A control cabinet on a warehouse crane has a removable front box, which needs a top that also holds the box to the cabinet behind it. The box is a three-sided shell of 2 mm sheet, 480 mm wide and 157 mm deep, with front corners rounded to 4 mm outside. Behind it the cabinet's upright face stands 160 mm from the box's front. A ledge reaches forward from that face under the top, with M5 threads 142 mm behind the front and 220 mm either side of the middle. Tools get laid on it. It must keep out cardboard dust from above; 120 a year.

A flat lid is enough here: the shell carries it on three sides and the ledge at the back. I cut it by laser from DC01 sheet, weld it to the shell and powder coat the two together.

It is 480 x 157 mm, flush with the shell, and its front corners have the same 4 mm radius, so no edge stands proud there. That leaves a 3 mm seam to the cabinet's upright face, enough to lift the box away without scraping the paint. The back corners are square, because the shell's sides end square there: with the 4 mm radius, their tips would stand out 1.7 mm past the lid.

The sheet is 3 mm thick. Without folds it has only its thickness to stiffen it, and 3 mm is 3.4 times as stiff as the shell's 2.

Two 5.5 mm holes at ±220 take M5 screws from above, where a fitter can see them. There are no other openings for dust to fall through.

The part in CadQuery (millimetres):

```python
"""Cabinet desk: the front box's top.

x = 0 is the box's middle, and y runs to the back; the box's front lies at y = -1860. The underside lies on z = 0.
"""

import cadquery as cq

CLEAR = {3: 3.4, 4: 4.5, 5: 5.5, 6: 6.6, 8: 9, 10: 11, 12: 13.5, 16: 17.5, 20: 22}
CABINET_W = 480
CABINET_FRONT = -1860
CABINET_STEP = -1700
SHEET_T = 2
ROOF_T = 3
SEAM = 3
COVER_SCREW_IN = 18
DESK_SCREW_X = 220
SIDES = (-1, 1)

DESK_SCREWS = [(s * DESK_SCREW_X, CABINET_STEP - COVER_SCREW_IN) for s in SIDES]

desk = (
    cq.Workplane("XY")
    .center(0, (CABINET_FRONT + CABINET_STEP - SEAM) / 2)
    .rect(CABINET_W, CABINET_STEP - SEAM - CABINET_FRONT)
    .extrude(ROOF_T)
    .edges("|Z").edges("<Y").fillet(2 * SHEET_T)  # the front corners only: the shell's sides end square at the back
    .faces(">Z").workplane(origin=(0, 0, 0))
    .pushPoints(DESK_SCREWS)
    .hole(CLEAR[5])
)

result = desk
```
